A hand-worked hydraulic cylinder curls a toy excavator's bucket through this link. At its rear it pivots in two rockers and, 27.5 mm further forward, in two ears on the bucket. All four are plates 2.5 mm thick with round holes of 3.8 mm, and each pair has inner faces 20 mm apart. The cylinder's plunger ends in a disc 14 mm across, which pushes on the link's rear end, within 20° of its plane as the bucket curls; a nylon strap 1.8 x 1 mm, looped through the plunger, pulls it back. Push and pull must act within 1 mm of the rear pivot axis. The link carries up to 17 N in push and 10 N in pull. No pins can cross here, because the plunger is in the way. 20,000 a year.

Since no pin may cross, the link brings its own pivots. It is a flat plate of 2.5 mm plywood, laser cut, with four square tenons that turn in the round holes and end flush with the outer faces. The plate is 19.5 mm wide, so it has 0.25 mm of play on each side.

At full push each front tenon takes 8.5 N about 1.5 mm from its root: 8.5 x 1.5/(2.5³/6) = 4.9 MPa, which is modest for plywood.

The plate runs 2.5 mm past the rear axis. A hole of 2.5 x 3 mm just ahead of that axis passes the strap and leaves an end bar 3.25 mm wide. The strap wraps the bar and pulls at its middle, 0.9 mm behind the axis. The disc pushes on the bar's rear edge, which rocks from one corner to the other as the link tilts. When the link stands about square to the disc, a plain edge would let the push pass half the plate's thickness, 1.25 mm, beside the axis, and miss the 1 mm by 0.25 mm. So both long corners of that edge have a chamfer of 0.5 mm, which brings the push within 0.75 mm. The laser can't cut these chamfers; they are sanded on afterwards.

The part in CadQuery (millimetres):

```python
"""Coupler."""

import cadquery as cq

T = 2.5                     # basswood plywood
PLAY = 0.25                 # side play of a pivot, each side
BOOM_GAP = 20
COUPLER_L, COUPLER_END, TIE_HOLE, TIE_HOLE_X = 27.5, 2.5, (2.5, 3), 2
END_CHAMFER = 0.5           # keeps the disc's push near the rear pivot axis; sanded


def tenons(xs, gap):
    """Square pivots that end flush with side plates which stand gap apart."""
    return (
        cq.Workplane("XY")
        .pushPoints([(x, 0) for x in xs])
        .rect(T, gap + 2 * T)
        .extrude(T)
    )


coupler = (
    cq.Workplane("XY")
    .center(COUPLER_L / 2, 0)
    .rect(COUPLER_L + 2 * COUPLER_END, BOOM_GAP - 2 * PLAY)
    .extrude(T)
    .union(tenons([0, COUPLER_L], BOOM_GAP))
    .cut(cq.Workplane("XY").center(TIE_HOLE_X, 0).rect(*TIE_HOLE).extrude(T))
    .faces("<X").edges("|Y").chamfer(END_CHAMFER)  # long corners of the rear edge
)

result = coupler
```
